This upper shell of a 14 g toy quadcopter (200,000 a year) holds four 6 mm motor cans at x, y ±21, front faces 5 mm above the seam (z 0), each with a 2.2 mm nose 0.4 mm high round its 0.8 mm shaft, and must stay shut in a 1.5 m drop or when propellers are pulled off. The lower shell shares its rim (half-waist 13.3 mm, arms reaching 29.3, pods of 5.4 radius pointed at 7.1) and offers, 19 mm out on the diagonals, 2.85 mm sockets down to z -1.6 under a board with 2.9 mm holes, 1.2 x 5 screws seated at z -2.5, and windows 2.8 wide at ±68° round each motor, top edge at z -3.3, radius 4.35. Above, guards with 8.3 mm bores and four 1.2 mm keys at 45° sit at z 2.8, their screws 5.45 outward; a charging socket 4.25 wide, 3.4 high and 7.65 over its wings opens rearward at y 11.3.

The shell must grip motors, take screws and look good, so I mould it in ABS with a 0.9 mm wall.

- Each collar is 8.2 mm across with a 5.95 mm bore, which grips the can by 0.05 mm. Its top, with a 2.5 mm hole for the nose and shaft, stops the can when a propeller is pulled. Four grooves take the guard's keys.
- The screw posts are 2.75 mm with 0.95 mm pilots. They run on 1.5 mm below the seam as spigots, through the board and into the lower shell, ending 0.1 mm short of the sockets' floors.
- Two hooks at each pod have 0.9 mm necks. Their catches sit 0.2 mm past the window's edge, so they latch despite moulding tolerance, and overlap it by 0.35 mm. Four slides form these catches, two hooks to a slide.
- A hood between two round-nosed barrels covers the charging socket, whose wings reach into the barrels' hollows.

CAD program (CadQuery, mm):

```python
"""Top shell, drawn with the seam at z = 0. BOARD_Z, TOP_Z and MOTOR_Z are heights above the ground on which the quadcopter stands."""

import math
import cadquery as cq

PITCH = 42  # motor to motor
ARM = PITCH / math.sqrt(2)
ARMS = {"rear left": 45, "rear right": 135, "front right": 225, "front left": 315}
DRAFT = 1
SHUT_OFF = 3  # draft where cavity and core meet
PAST = 0.8  # lofts run on past the rim and are cut there
BOARD_Z = 10.6  # the board's underside
BOARD_T = 0.8
TOP_Z = BOARD_Z + BOARD_T  # the seam between the shells
PILOT_D = 0.95
PILOT_DEPTH = 3
PILOT_LEAD = 0.2
BOSS_D = 2.75
SCREW_OUT = 19
SPIGOT_L, SPIGOT_LEAD = 1.5, 0.3  # the ends of the top shell's posts locate the board and the bottom shell
GUSSET_L, GUSSET_T = 4.2, 0.9  # the board's seat at each post
BODY_RIM = (13.3, 29.3, 3.85)
POD_RIM = (0, 5.4, 7.1, 1.65, 9.5, 3)
TOP_WALL = 0.9  # glossy ABS: it takes all screws and the motors' collars
DOME = (4.9, 25, 3.3, 135)  # height, lean of the sides, edge radius, crown radius
DECK_H = 2.8  # the flat on which a guard sits
DECK = [POD_RIM, (0.9, 5.35, 7.05, 1.65, 9, 2.8), (1.8, 5.25, 6.95, 1.6, 8, 2.6), (2.45, 5.1, 6.8, 1.5, 6.6, 2.6), (DECK_H, 4.8, 6.55, 1.3, 5.2, 2.6)]
DECK_BLEND = 1.5
COLLAR_D, COLLAR_H, COLLAR_EDGE = 8.2, 3.1, 1.5
COLLAR_BORE = 5.95  # grips the 6 mm can
NOSE_HOLE = 2.5
KEY_W, KEY_DEPTH = 1.4, 0.4
HOOD_W, HOOD_H, HOOD_END, HOOD_EDGE = 6.2, 4.3, 11.3, 0.4  # covers the charging socket
BARREL_D, BARREL_H, BARREL_END, BARREL_EDGE = 3.4, 4.6, 12.9, 1.4  # one on each side of the hood
HOOD_START = 5
SOCKET_BAY = 4.9  # so far the socket's room is open to the hollows of both barrels
PINHOLE_D, PINHOLE_OUT, PINHOLE_PITCH = 1, 22.9, 2.1  # a pair in each arm, behind the guard's ring
HOOK_W, HOOK_ROOT, HOOK_NECK, HOOK_TIP, HOOK_PLAY = 2.5, 0.95, 0.9, 0.6, 0.05  # two at each pod latch in the bottom shell's windows
BARB, BARB_LAND, BARB_L = 0.35, 0.25, 1.65  # hook and pod's wall both give as the barb passes
CATCH_PLAY = 0.2  # room between the barb and the window's edge when the rims meet
WINDOW_TOP = 3.3
WINDOW_SILL = 5.5
WINDOW_R = 4.35
WINDOW_AT = 68
LEAD_IN = 0.3
GUARD_SCREW_AT = POD_RIM[2] - POD_RIM[3]  # in the pod's point
MOTOR_Z = TOP_Z + DECK_H + COLLAR_H - TOP_WALL
SOCKET_W = 4.25
SOCKET_L = 4.2
SOCKET_H = 3.4
WING_SPAN, WING_L, WING_H, WING_AT = 7.65, 2.8, 2.4, 1.8  # its solder wings, and their middle behind the mouth
SOCKET_PLAY = 0.2


def polar(radius, degrees, x=0):
    return x + radius * math.cos(math.radians(degrees)), radius * math.sin(math.radians(degrees))


def turn(degrees):
    return cq.Location((0, 0, 0), (0, 0, 1), degrees)


def on_arms(out, z=0):
    """A place on each arm, with +x pointing outward."""
    return [turn(angle) * cq.Location((out, 0, z)) for angle in ARMS.values()]


def round_the_pods(angles):
    return [place * turn(angle) for place in on_arms(ARM) for angle in angles]


def at(places, part):
    """A copy of the part at each place."""
    return cq.Workplane().newObject([part.val().moved(place) for place in places])


def flared(length, width, height):
    """A block that widens upward by the draft."""
    spread = 2 * height * math.tan(math.radians(DRAFT))
    return cq.Workplane().rect(length, width).workplane(offset=height).rect(length + spread, width + spread).loft()


def star(waist, reach, end_r):
    """Outline of the body: four hollow sides that run into four round arm ends."""
    centre, tip = polar(reach - end_r, 45)[0], polar(reach, 45)
    lead = waist - centre
    side_r = (centre**2 + lead**2 - end_r**2) / (2 * (end_r - lead))
    share = end_r / (end_r + side_r)
    x, y = centre * (1 - share), centre + (lead + side_r) * share
    outline = cq.Workplane(origin=(0, 0, -PAST)).moveTo(y, x)
    for c, s in ((1, 0), (0, 1), (-1, 0), (0, -1)):
        for arc in ((tip, (x, y)), ((0, waist), (-x, y))):
            outline = outline.threePointArc(*((c * px - s * py, s * px + c * py) for px, py in arc))
    return outline.close()


def teardrop(height, radius, point, point_r, tail, tail_r):
    """Outline of a pod: a circle drawn out to a point at +x and, where it runs into the arm, to a tail at -x."""
    fore = math.degrees(math.acos((radius - point_r) / (point - point_r)))
    aft = 180 - math.degrees(math.acos((radius - tail_r) / (tail - tail_r)))
    middle = (fore + aft) / 2
    return (
        cq.Workplane(origin=(0, 0, height))
        .moveTo(*polar(point_r, -fore, point - point_r))
        .threePointArc((point, 0), polar(point_r, fore, point - point_r))
        .lineTo(*polar(radius, fore))
        .threePointArc(polar(radius, middle), polar(radius, aft))
        .lineTo(*polar(tail_r, aft, tail_r - tail))
        .threePointArc((-tail, 0), polar(tail_r, -aft, tail_r - tail))
        .lineTo(*polar(radius, -aft))
        .threePointArc(polar(radius, -middle), polar(radius, -fore))
        .close()
        .val()
    )


def inside(rows, wall):
    """The rows one wall further in: each sinks by the wall and draws in by the mitre of its slope."""
    inner = []
    for k, (height, *sizes) in enumerate(rows):
        low, high = rows[max(k - 1, 0)], rows[min(k + 1, len(rows) - 1)]
        mitres = [wall * math.tan(math.atan2(high[0] - low[0], a - b) / 2) for a, b in zip(low[1:], high[1:])]
        mitres[2::2] = [mitres[0]] * len(mitres[2::2])  # corner radii follow the flank
        inner.append((height - wall, *(size - mitre for size, mitre in zip(sizes, mitres))))
    return inner


def pod(rows, wall):
    """A teardrop lofted through its rows; with a wall, the room inside it."""
    rows = inside(rows, wall) if wall else [(-PAST, *(size + PAST * math.tan(math.radians(DRAFT)) for size in POD_RIM[1:])), *rows]
    return cq.Workplane(obj=cq.Solid.makeLoft([teardrop(*row) for row in rows]))


def body(height, lean, edge, crown_r, wall):
    """The four-armed body: leaning sides, a shallow ball for its crown and a broad round edge; with a wall, the room inside it."""
    grown = PAST * math.tan(math.radians(lean)) - wall / math.cos(math.radians(lean))
    ball = cq.Workplane("XZ", origin=(0, 0, height - crown_r)).sphere(crown_r - wall)
    return (
        star(*(size + grown for size in BODY_RIM))
        .extrude(height + 2 * PAST, taper=lean)
        .intersect(ball)
        .faces("%SPHERE")
        .edges()
        .fillet(edge - wall)
    )


def hull(body_sizes, pod_rows, wall=0, blend=0):
    """The body and its four pods as one solid that stands on its rim."""
    middle = body(*body_sizes, wall)
    pods = at(on_arms(ARM), pod(pod_rows, wall))
    whole = middle.union(pods)
    if blend:
        sides = (middle.val(), cq.Compound.makeCompound(pods.vals()))

        def is_joint(edge):
            """Whether the edge lies on the body and on a pod."""
            spot = cq.Vertex.makeVertex(*edge.positionAt(0.5).toTuple())
            return all(side.distance(spot) < 1e-3 for side in sides)

        whole = whole.edges().filter(is_joint).fillet(blend)
    return whole.intersect(cq.Workplane().box(2 * PITCH, 2 * PITCH, PITCH, centered=(True, True, False)))


def collar():
    """The domed cap over a motor, with four grooves for the guard's keys."""
    return (
        cq.Workplane()
        .circle(COLLAR_D / 2)
        .extrude(COLLAR_H, taper=DRAFT)
        .faces(">Z")
        .edges()
        .fillet(COLLAR_EDGE)
        .cut(at(on_arms(COLLAR_D / 2), flared(2 * KEY_DEPTH, KEY_W, COLLAR_H)))
    )


def barrels(wall=0):
    """The round-nosed ridges beside the charging socket, or the room in them."""
    middle = (HOOD_START + BARREL_END) / 2
    return (
        cq.Workplane()
        .pushPoints([(-HOOD_W / 2, middle), (HOOD_W / 2, middle)])
        .slot2D(BARREL_END - HOOD_START - 2 * wall, BARREL_D - 2 * wall, 90)
        .extrude(BARREL_H - wall, taper=2 * DRAFT)
        .faces(">Z")
        .edges()
        .fillet(BARREL_EDGE - wall)
    )


def hood():
    """The roof over the charging socket, between two barrels."""
    length = HOOD_END - HOOD_START + 0.2
    return (
        cq.Workplane(origin=(0, HOOD_START + length / 2, 0))
        .rect(HOOD_W, length)
        .extrude(HOOD_H, taper=SHUT_OFF)
        .faces(">Z")
        .edges(">Y")
        .fillet(HOOD_EDGE)
        .union(barrels())
    )


def top_outside():
    """The top shell as the mould's cavity forms it."""
    return hull(DOME, DECK, blend=DECK_BLEND).union(at(on_arms(ARM, DECK_H), collar())).union(hood())


def motor_seat():
    """The room for a motor's nose in its collar, with a lead-in."""
    ceiling, mouth = MOTOR_Z - TOP_Z, DECK_H - TOP_WALL
    return (
        cq.Workplane("XZ")
        .polyline([(0, mouth), (COLLAR_BORE / 2 + LEAD_IN, mouth), (COLLAR_BORE / 2, mouth + LEAD_IN), (COLLAR_BORE / 2, ceiling - 0.3), (COLLAR_BORE / 2 - 0.3, ceiling),
                   (NOSE_HOLE / 2, ceiling), (NOSE_HOLE / 2, ceiling + 2 * TOP_WALL), (0, ceiling + 2 * TOP_WALL)])
        .close()
        .revolve(360, (0, 0, 0), (0, 1, 0))
    )


def hook():
    """A snap hook that hangs below the rim with its barb toward +x. The barb's catch is square and its nose is a ramp of 26 degrees."""
    face, catch = WINDOW_R - HOOK_PLAY, WINDOW_TOP + CATCH_PLAY
    back = face - HOOK_NECK + (HOOK_ROOT - HOOK_NECK) * BARB_L / catch
    narrowing = 2 * WINDOW_SILL * math.tan(math.radians(DRAFT))
    drafted = flared(4 * WINDOW_R - narrowing, HOOK_W - narrowing, WINDOW_SILL).translate((0, 0, -WINDOW_SILL))
    return (
        cq.Workplane("XZ")
        .polyline([(face - HOOK_ROOT, 0), (back, -catch - BARB_L), (back + HOOK_TIP, -catch - BARB_L), (WINDOW_R + BARB, -catch - BARB_LAND), (WINDOW_R + BARB, -catch),
                   (face, -catch), (face, 0)])
        .close()
        .extrude(HOOK_W, both=True)
        .intersect(drafted)
    )


def spigot():
    """The end of a screw post, which passes through the board into the bottom shell"""
    slope = math.tan(math.radians(DRAFT / 2))
    bore_r, root_r = PILOT_D / 2, BOSS_D / 2
    end_r = root_r - SPIGOT_L * slope
    return (
        cq.Workplane("XZ")
        .polyline([(bore_r, 0), (root_r, 0), (end_r + SPIGOT_LEAD * slope, SPIGOT_LEAD - SPIGOT_L), (end_r - SPIGOT_LEAD, -SPIGOT_L),
                   (bore_r + PILOT_LEAD, -SPIGOT_L), (bore_r, PILOT_LEAD - SPIGOT_L)])
        .close()
        .revolve(360, (0, 0, 0), (0, 1, 0))
    )


def top_fittings():
    """What hangs below the top shell's rim: four spigots and eight hooks."""
    return at(on_arms(SCREW_OUT), spigot()).add(at(round_the_pods((WINDOW_AT, -WINDOW_AT)), hook()))


def top_room():
    """All that the mould's core keeps free in the top shell"""
    height = DOME[0]
    screws = on_arms(SCREW_OUT) + on_arms(ARM + GUARD_SCREW_AT)

    # screw posts with their gussets, the guards' bosses and the hooks' roots
    boss = cq.Workplane(obj=cq.Solid.makeCone(BOSS_D / 2, BOSS_D / 2 + height * math.tan(math.radians(DRAFT)), height))
    root_l = HOOK_ROOT + TOP_WALL / 2
    root_at = cq.Location((WINDOW_R - HOOK_PLAY - HOOK_ROOT + root_l / 2, 0, 0))
    roots = [place * root_at for place in round_the_pods((WINDOW_AT, -WINDOW_AT))]
    room = (
        hull(DOME, DECK, TOP_WALL)
        .cut(at(screws, boss))
        .cut(at(on_arms(SCREW_OUT), flared(GUSSET_L, GUSSET_T, height)))
        .cut(at(roots, flared(root_l, HOOK_W, height)))
    )

    pilots = cq.Workplane().pushPoints(screws).circle(PILOT_D / 2).extrude(PILOT_DEPTH)
    pinhole_places = [place * cq.Location((0, y, 0)) for place in on_arms(PINHOLE_OUT) for y in (-PINHOLE_PITCH / 2, PINHOLE_PITCH / 2)]
    pinholes = cq.Workplane().pushPoints(pinhole_places).circle(PINHOLE_D / 2).extrude(height)

    # the socket's room, open to the rear for the plug and to each side into a barrel
    start = HOOD_END - SOCKET_L - SOCKET_PLAY
    bay, end = start + SOCKET_BAY, start + 2 * SOCKET_L
    wide, narrow = HOOD_W / 2, (SOCKET_W + 3 * SOCKET_PLAY) / 2
    socket = (
        cq.Workplane()
        .polyline([(-wide, start), (wide, start), (wide, bay), (narrow, bay), (narrow, end), (-narrow, end), (-narrow, bay), (-wide, bay)])
        .close()
        .extrude(SOCKET_H + SOCKET_PLAY, taper=DRAFT)
    )

    # and its solder wings'
    wing_outline = cq.Sketch().rect(WING_SPAN + 3 * SOCKET_PLAY, WING_L + 3 * SOCKET_PLAY).vertices().fillet(0.3)
    wings = cq.Workplane(origin=(0, HOOD_END - WING_AT, 0)).placeSketch(wing_outline).extrude(WING_H + SOCKET_PLAY, taper=DRAFT)

    return (
        room.union(pilots)
        .union(at(on_arms(ARM), motor_seat()))
        .union(pinholes)
        .union(barrels(TOP_WALL))
        .union(socket)
        .union(wings)
    )


def make_top_shell():
    return top_outside().cut(top_room()).union(top_fittings())


result = make_top_shell()
```
